Upper shell of a handheld controller for a camera slider, used outdoors. Datum: middle of the closed case's underside; sockets face +y.

- Lower tray: 154 × 54, corners R3, rim 1 thick and 6.4 high. Inside it lies a circuit board, top at z 5.6, which the lid must hold down at its edge.
- Four M3 screws from below at (±72, -22) and (±72, 7), tips at z 12.
- Display: visible field 65 × 15.5 at (-3, 1.7); frame 71 × 24, top at z 19.8.
- Five keys, 8.5 across, at (55, -4) and 13 mm from it on four sides. Their flanges, 10.5 across with tops at z 19.9, must not escape.
- Sockets on the board, width × height: 9 × 11 at x -67, 44, 56, 68; 5 × 5 at -54, -39.5; 7.7 × 4 at 20. All reach the rear face.
- 100 a year.

A hundred lids do not repay a mould, and this one is carried about outdoors. I mill it from aluminium 6061-T6 and anodise it black, which also keeps reflections down.

Walls and top are 2 thick. With the outside at 22.5, the top's inner face is at 20.5, which clears the display by 0.7 and the key flanges by 0.6. Key holes of 9.2 give the caps 0.35 all round and still hold the flanges in.

A lip 1 mm high enters the tray with 0.1 play and presses on the board's edge. Four lugs in the walls are tapped M3, 8 deep, so the screws hold in 6.4 mm of metal and none shows on top.

The window's edge is bevelled 1.5, so the display can be read at an angle. The rear notches are 0.2 wider than the sockets on each side, which leaves 2.6 mm of wall between the closest two.

The model, in FreeCAD:

```python
"""Controller lid."""

import math
import FreeCAD as App
import Part
from FreeCAD import Vector

SIDES = (-1, 1)
POCKET_R = 3.5
CASE_L, CASE_W, CASE_H, CASE_R, CASE_EDGE = 154, 54, 22.5, 3, 1
CASE_WALL = 2
CASE_TOP = 2
CASE_RIM = 1
LIP_H = 1
LIP_PLAY = 0.1
BOARD_Z = 4
BOARD_T = 1.6
BOARD_TOP = BOARD_Z + BOARD_T
LUG_DEPTH, LUG_W, LUG_R, CASE_SCREW_X, CASE_SCREW_Y, CASE_TAP_DEPTH = 6.6, 7, 3, 72, (-22, 7), 8
CASE_SCREWS = [(s * CASE_SCREW_X, y) for s in SIDES for y in CASE_SCREW_Y]
DISPLAY_AT, WINDOW_L, WINDOW_W, WINDOW_R, WINDOW_BEVEL = (-3, 1.7), 65, 15.5, 1.7, 1.5  # round window corners
KEYPAD_AT = (55, -4)
KEY_PITCH = 13
KEY_D = 8.5
KEY_PLAY = 0.7
KEYS = [(KEYPAD_AT[0] + i * KEY_PITCH, KEYPAD_AT[1] + j * KEY_PITCH) for i, j in ((0, 0), (0, 1), (0, -1), (-1, 0), (1, 0))]
BARREL_SOCKET, JACK_SOCKET, USB_SOCKET = (9, 14.4, 11), (5, 11.5, 5), (7.7, 9.2, 4)  # width, depth, height
POWER_X, CAMERA_X, MOTOR_X = -67, -39.5, (44, 56, 68)
AUX_X, USB_X, PORT_PLAY = -54, 20, 0.2  # spare sockets
PORT_DROP = 0.3  # the notches start so far under the board's top, to cut right through the lip
PORTS = [*((x, BARREL_SOCKET) for x in (POWER_X, *MOTOR_X)), (CAMERA_X, JACK_SOCKET), (AUX_X, JACK_SOCKET), (USB_X, USB_SOCKET)]


def rounded_outline(corners, z=0):
    """A face at height z through (x, y, radius) corners, all of them square."""
    points = [Vector(x, y, z) for x, y, _ in corners]
    arcs = []
    for i, (_, _, radius) in enumerate(corners):
        point = points[i]
        before = (points[i - 1] - point).normalize()
        after = (points[(i + 1) % len(points)] - point).normalize()
        middle = point + (before + after) * (radius * (1 - math.sqrt(0.5)))
        arcs.append((point + before * radius, middle, point + after * radius))
    edges = []
    for i, arc in enumerate(arcs):
        edges.append(Part.LineSegment(arcs[i - 1][2], arc[0]).toShape())
        edges.append(Part.Arc(*arc).toShape())
    return Part.Face(Part.Wire(edges))


def rounded_rectangle(length, width, radius, center=(0, 0), z=0):
    x, y = center
    signs = ((-1, -1), (1, -1), (1, 1), (-1, 1))
    return rounded_outline([(x + i * length / 2, y + j * width / 2, radius) for i, j in signs], z)


def case_outline(inset=0, z=0):
    return rounded_rectangle(CASE_L - 2 * inset, CASE_W - 2 * inset, CASE_R - inset, z=z)


def case_room():
    """The room inside both shells, with four lugs for the screws."""
    x, y = CASE_L / 2 - CASE_WALL, CASE_W / 2 - CASE_WALL
    front, back, lug = -y + LUG_DEPTH, CASE_SCREW_Y[1], x - LUG_DEPTH
    end = [(lug, -y, POCKET_R), (lug, front, LUG_R), (x, front, POCKET_R), (x, back - LUG_W / 2, POCKET_R), (lug, back - LUG_W / 2, LUG_R),
           (lug, back + LUG_W / 2, LUG_R), (x, back + LUG_W / 2, POCKET_R), (x, y, POCKET_R)]
    return rounded_outline(end + [(-a, b, r) for a, b, r in end[::-1]])


def window_outline():
    return rounded_rectangle(WINDOW_L, WINDOW_W, WINDOW_R, DISPLAY_AT)


def port_notches():
    """The openings in the rear wall."""
    depth = CASE_WALL + POCKET_R
    notches = []
    for x, (width, _, height) in PORTS:
        notch_w = width + 2 * PORT_PLAY
        corner = Vector(x - notch_w / 2, CASE_W / 2 - depth, BOARD_TOP - PORT_DROP)
        notches.append(Part.makeBox(notch_w, depth, PORT_DROP + height + PORT_PLAY, corner))
    return notches


lid = case_outline(z=BOARD_TOP + LIP_H).extrude(Vector(0, 0, CASE_H - BOARD_TOP - LIP_H))
lid = lid.makeChamfer(CASE_EDGE, [e for e in lid.Edges if e.CenterOfMass.z > CASE_H - 0.01])
lip = case_outline(CASE_RIM + LIP_PLAY, BOARD_TOP).extrude(Vector(0, 0, LIP_H))  # the lip enters the tray and presses the board down
lid = lid.fuse(lip).removeSplitter()
lid = lid.cut(case_room().extrude(Vector(0, 0, CASE_H - CASE_TOP)))
lid = lid.cut(window_outline().extrude(Vector(0, 0, CASE_H)))
window_edges = [e for e in lid.Edges
                if e.CenterOfMass.z > CASE_H - 0.01
                and abs(e.CenterOfMass.x - DISPLAY_AT[0]) < WINDOW_L / 2 + 0.01
                and abs(e.CenterOfMass.y - DISPLAY_AT[1]) < WINDOW_W / 2 + 0.01]
lid = lid.makeChamfer(WINDOW_BEVEL, window_edges)
lid = lid.cut([Part.makeCylinder((KEY_D + KEY_PLAY) / 2, CASE_H, Vector(x, y, 0)) for x, y in KEYS])
lid = lid.cut(port_notches())
for x, y in CASE_SCREWS:
    lid = lid.cut(Part.makeCylinder(3 / 2, CASE_TAP_DEPTH, Vector(x, y, BOARD_TOP)))
    lid = lid.cut(Part.makeCylinder(2.5 / 2, CASE_TAP_DEPTH + 2, Vector(x, y, BOARD_TOP)))

result = lid.removeSplitter()
Part.show(result)
```
